Motor leads pass through the aluminium hinge block of a drone's folding arm. Each time the arm folds, the bundle slides 15 mm through the block, and the metal edges would chafe it.

Requirements, measured from the block's inner face along the arm:
- The passage in the block is a round-ended slot, 16.3 x 11.3 mm and 29 mm long. Its wall is broken by windows.
- At 29 mm the arm's other half closes flat against the block, so nothing may stand out there.
- At the inner face there is 9.5 mm from the slot's centre to the nearest plate.
- The bundle is 7.3 mm across, in a braided sleeve. At assembly a plug of 12 x 5.2 mm must go through.
- The part must stay put when the bundle is pulled either way.
- 480 a year.

The plug sets the opening. A round-ended slot of 14 x 9 mm just passes its 12 x 5.2 mm corners. With a 1 mm wall the outside is 16 x 11 mm, which leaves 0.15 mm all round for adhesive in the block's slot.

I print it from PA12 powder. Nylon is kind to a sliding braid, and a thin tube with a flange and rounded mouths needs no tool. The tube runs unbroken past the block's windows, so the bundle never meets their edges.

A flange, 1 mm proud of the barrel and 1.5 mm thick, sits on the inner face and stops the liner from being drawn outward. The barrel is 28.7 mm long and ends 0.3 mm short of the closing face, so it can't hold the hinge open. The inner mouth, where the bundle turns into the body, is rounded 1.5 mm. The outer one has only the 1 mm wall to work with and gets 0.7 mm.

CAD program (CadQuery, mm):

```python
"""Root liner. From the root's inner face. It is bonded in, and keeps the loom off every edge of the root."""

import cadquery as cq

BUTT_AT = 107
ROOT_FROM = 78
WIRE_WAY, WIRE_WAY_UP, WIRE_WAY_ROUND = (14, 9), 4.5, 1.5  # the motor's MR30 plug goes through
LINER_WALL, LINER_FLANGE, LINER_SHORT, LINER_ROUND = 1, (2, 1.5), 0.3, 0.7  # the loom slides 15 in this nylon liner as the arm folds; flange: wide, thick
ROOT_BACK = ROOT_FROM - BUTT_AT


def wire_way(grown=0):
    return cq.Workplane("XY").center(0, WIRE_WAY_UP).slot2D(WIRE_WAY[0] + 2 * grown, WIRE_WAY[1] + 2 * grown)


(wide, thick), length = LINER_FLANGE, -ROOT_BACK - LINER_SHORT
liner = (
    wire_way(LINER_WALL).extrude(length)
    .union(wire_way(wide).extrude(-thick))
    .cut(wire_way().extrude(length, both=True))
)
liner = liner.newObject(liner.faces("<Z").val().innerWires()[0].Edges()).fillet(WIRE_WAY_ROUND)
liner = liner.newObject(liner.faces(">Z").val().innerWires()[0].Edges()).fillet(LINER_ROUND)

result = liner
```
